- Passes a wrist's pitch torque from its drive to the tool housing: 8 N m peak, reversing.
- Datum: pitch axis and the wrist's middle plane; x toward the tool, y outward.
- Drive flange: face at y = 25, 25 mm spigot 1.9 high, three 3 mm pins on a 19.2 mm circle, 4.5 high, one of them toward the tool, and six M2.5 threads on a 15 mm circle, 38° to either side of each pin. It lies behind a fixed wall, y = 25 to 27.5, with a 32 mm opening. The flange's bearing ring, 30.4 mm across, must be clamped.
- Tool housing: a flat at y = 28 from x = 28 to 56, with M2.5 threads at x = 34 and 46, z = ±9, and 3 mm dowels at x = 40, z = ±9, standing 4 mm out.
- All screws are tightened from outside.
- A thin cover goes over it, on one M2.5 screw at the axis.
- Yearly need: 200.

Flange and housing flat lie side by side, 3 mm apart in depth. A flat plate with a boss joins them, milled from 6061 from two sides.

The plate is 5 mm thick, from y = 28 to 33, round over the joint and tapering to the flat. The boss, 29 mm across, reaches through the wall's opening with 1.5 mm to spare all round and presses on the bearing ring. A 25.06 mm recess slips over the spigot with 0.06 mm of play; the three pins, with 0.02 mm in their holes, centre it.

Pins and dowels carry the torque, so no screw works in shear. Each pin takes 8 / (3 x 0.0096) = 280 N. The dowels, 18 mm apart, take 8 / 0.018 = 440 N each, about 40 MPa in their holes.

Outside, a 23 mm well sinks the six flange screws onto a 3 mm floor. A 6 mm stud left in its middle is threaded for the cover. The housing's screw heads sit in 2 mm counterbores.

The part in FreeCAD (millimetres):

```python
"""Wrist drive ear. It is drawn on the -y side: the brief's y, outward, is -y here."""

import math
import FreeCAD as App
import Part
from FreeCAD import Vector

CLEAR = {2: 2.2, 2.5: 2.7, 3: 3.2, 4: 4.3, 5: 5.5, 8: 9}
LEAD_IN = 0.3
PUSH_FIT = 0.02  # over pins and dowels
DOWEL = 3
SLIP = 0.06


class Drive:
    """One size of joint."""

    def __init__(self, screw, hub, hub_circle, planet_teeth, pin, flange, half):
        self.screw = screw
        self.hub = hub  # bore of the crossed roller bearing
        self.hub_circle = hub_circle
        self.planet_teeth = planet_teeth
        self.pin = pin  # of the output stage
        self.flange = flange  # wall of the link that the cartridge is screwed to
        self.half = half  # half the barrel's length

    @property
    def orbit(self):
        return MODULE * (SUN_TEETH + self.planet_teeth) / 2

    @property
    def well(self):
        return self.hub - 3 if self.pin > 3 else self.hub - 2


SMALL = Drive(screw=2.5, hub=25, hub_circle=15, planet_teeth=30, pin=3, flange=2.5, half=27.5)
MODULE, SUN_TEETH = 0.4, 18
INNER_LAND = 4
HUB_PROUD = 2
HUB_FLOOR = 5
HUB_SCREW_SPREAD = 22  # a pair of screws stands between each two pins
GAP = 0.5  # between links that turn against each other
WRIST_EAR_IN, WRIST_EAR_OUT, WRIST_EAR_R = SMALL.half + GAP, 33, 21.5
WRIST_EAR_END, WRIST_EAR_TIP = 51, 13
WRIST_EAR_SCREWS = [(x, z) for x in (34, 46) for z in (-9, 9)]
WRIST_EAR_DOWELS = [(40, z) for z in (-9, 9)]
WRIST_EAR_HOLE, WRIST_EAR_COUNTERBORE, WRIST_EAR_SEAT = 3.1, 5.6, 31


def polar(r, angle):
    return r * math.cos(math.radians(angle)), r * math.sin(math.radians(angle))


def circle_of(d, count, first=0):
    return [polar(d / 2, first + 360 * k / count) for k in range(count)]


def hub_screws(s):
    return [spot for way in (1, -1) for spot in circle_of(s.hub_circle, 3, 60 + way * HUB_SCREW_SPREAD)]


def pins(s):
    return circle_of(2 * s.orbit, 3)


def touch(r, x, y):
    """Where a line from (x, y) touches the upper side of a circle about the origin."""
    way = 1 if x > 0 else -1
    return polar(r, math.degrees(math.atan2(y, x) + way * math.acos(r / math.hypot(x, y))))


def teardrop(r, x, half, corner, y, height):
    """A circle with tangents that run to a straight end at x, extruded toward -y from that far on the -y side."""
    tx, tz = touch(r, x, half)
    upper, lower = Vector(tx, -y, tz), Vector(tx, -y, -tz)
    end_upper, end_lower = Vector(x, -y, half), Vector(x, -y, -half)
    wire = Part.Wire([
        Part.Arc(upper, Vector(-r, -y, 0), lower).toShape(),
        Part.LineSegment(lower, end_lower).toShape(),
        Part.LineSegment(end_lower, end_upper).toShape(),
        Part.LineSegment(end_upper, upper).toShape(),
    ])
    solid = Part.Face(wire).extrude(Vector(0, -height, 0))
    corners = [e for e in solid.Edges
               if e.CenterOfMass.x > x - 0.01 and abs(e.CenterOfMass.z) > half / 2]
    return solid.makeFillet(corner, corners)


def holes(y, spots, d, depth):
    """Cylinders at (x, z) spots that run toward +y from that far on the -y side."""
    return [Part.makeCylinder(d / 2, depth, Vector(x, -y, z), Vector(0, 1, 0)) for x, z in spots]


def seat(part, y, d, depth):
    """A bore with its lead-in."""
    inward = Vector(0, -1, 0)
    part = part.cut(Part.makeCone(d / 2 + LEAD_IN, d / 2, LEAD_IN, Vector(0, -y, 0), inward))
    return part.cut(Part.makeCylinder(d / 2, depth - LEAD_IN, Vector(0, -y - LEAD_IN, 0), inward))


def output_mount(part, s, face):
    """The boss by which a link sits on a cartridge's output hub and clamps its bearing's inner ring."""
    height = s.flange + GAP
    boss = Part.makeCylinder((s.hub + INNER_LAND) / 2, height, Vector(0, -face, 0), Vector(0, -1, 0))
    part = part.fuse(boss).removeSplitter()
    part = seat(part, face, s.hub + SLIP, HUB_PROUD)
    part = part.cut(holes(face + HUB_FLOOR, hub_screws(s), CLEAR[s.screw], HUB_FLOOR))
    return part.cut(holes(face + HUB_FLOOR, pins(s), s.pin + PUSH_FIT, HUB_FLOOR))


def wrist_ear():
    ear = teardrop(WRIST_EAR_R, WRIST_EAR_END, WRIST_EAR_TIP, 4, WRIST_EAR_IN, WRIST_EAR_OUT - WRIST_EAR_IN)
    ear = ear.cut(holes(WRIST_EAR_OUT, WRIST_EAR_SCREWS, WRIST_EAR_COUNTERBORE, WRIST_EAR_OUT - WRIST_EAR_SEAT))
    return ear.cut(holes(WRIST_EAR_SEAT, WRIST_EAR_SCREWS, WRIST_EAR_HOLE, WRIST_EAR_SEAT - WRIST_EAR_IN))


face = SMALL.half - SMALL.flange
part = wrist_ear()
part = part.cut(holes(WRIST_EAR_OUT, WRIST_EAR_DOWELS, DOWEL + PUSH_FIT, WRIST_EAR_OUT - WRIST_EAR_IN))
part = output_mount(part, SMALL, face)
depth = WRIST_EAR_OUT - face - HUB_FLOOR
well = holes(WRIST_EAR_OUT, [(0, 0)], SMALL.well, depth)[0]
part = part.cut(well.cut(holes(WRIST_EAR_OUT, [(0, 0)], 6, depth)))
part = part.cut(holes(WRIST_EAR_OUT, [(0, 0)], 2.5, 8))

result = part
Part.show(result)
```
